A load stop on a roller deck is a plate that sinks between two rollers. As it goes down, nobody's finger may get under its lower edge from the load's side.

Datum: the stop plate's load-side face, at its middle, level with the deck. x points away from the load.

- The plate is 8 mm thick. Its lower part is 256 mm wide, and its lower edge travels between 4 and 34 mm up.
- Two rods, 19.8 mm in diameter, carry it at x = −6, 115 mm to each side. They pass through 32 mm holes in the deck.
- Roller surfaces come as near as x = −37 and x = 14, at 39 mm up; the roller tops are at 64.
- A low steel rib closes the far side at x = 11.
- A 12 mm test finger must not enter.
- Hands may lean on it.

The deck is steel. 200 a year.

The barrier has to be taller than the lower edge ever gets. At 51 mm it stands 17 mm above the raised edge and 13 below the roller tops, so loads pass over it.

I fold it from one strip of 2 mm DC01 with six bends. The middle runs 3 mm in front of the plate. At each rod it steps back to form a pocket, whose walls are in line with the edge of the deck's hole. The ends then run past the plate's sides, 3 mm clear, to the rib. The folds make the thin strip stiff enough to lean on, and it can be welded to deck and rib.

The widest way in is at a pocket's corner, beside the rod, where a circle of about 10.5 mm fits: the test finger stays out. The outermost ends pass the far roller with 3 mm to spare. At each pocket, the back corner nearer the middle is bent first, then the corner where the middle ends, and the outermost last, so that the finished ones stay clear of the brake. From the middle outward it wouldn't work: at the second bend, the 196 mm middle would hang down into the brake's bed. In the order given only the strip's end hangs down, about 70 mm, and it clears the bed beside a die at most 30 mm wide and at least 80 mm high.

The model, in build123d:

```python
"""Stop guard. A wall along the load's side of the stop and round its rods, higher than the plate's lower edge ever rises. The origin is on the deck's middle, and the load's way to the stop is -y: the brief's datum is at y = -418, and its x runs along -y."""

from build123d import *

SKIN = 2
SHELL_TOP = 366
STOP_X = 418
STOP_T = 8
ROD_X = 412
ROD_Y = 115
ROD_HOLE = 32
STOP_GUARD_GAP = 3
STOP_GUARD_TOP = 417


def bent_section(midline, thickness, radius):
    """The section of a strip bent along midline, with that radius inside each bend."""
    points = [Vector(*p) for p in midline]
    ways = [(b - a).normalized() for a, b in zip(points, points[1:])]
    normals = [Vector(-w.Y, w.X) for w in ways]
    mitres = [normals[0], *((a + b) / (1 + a.dot(b)) for a, b in zip(normals, normals[1:])), normals[-1]]
    left, right = ([p + m * side * thickness / 2 for p, m in zip(points, mitres)] for side in (1, -1))
    with BuildSketch() as section:
        Polygon(*right, *reversed(left), align=None)
        for k in range(1, len(points) - 1):
            inner, outer = (left, right) if ways[k - 1].cross(ways[k]).Z > 0 else (right, left)
            fillet(section.vertices().sort_by_distance(inner[k])[0], radius)
            fillet(section.vertices().sort_by_distance(outer[k])[0], radius + thickness)
    return section.sketch


def both_halves(right):
    return [(-x, y) for x, y in reversed(right)] + right


STOP_RIB_X = STOP_X + STOP_T + STOP_GUARD_GAP

face, clear = STOP_X - STOP_GUARD_GAP - SKIN / 2, ROD_HOLE / 2 + SKIN / 2
midline = both_halves([(ROD_Y - clear, -face), (ROD_Y - clear, clear - ROD_X), (ROD_Y + clear, clear - ROD_X), (ROD_Y + clear, -STOP_RIB_X)])
with BuildPart() as guard:
    extrude(bent_section(midline, SKIN, SKIN), STOP_GUARD_TOP - SHELL_TOP)

result = guard.part
```
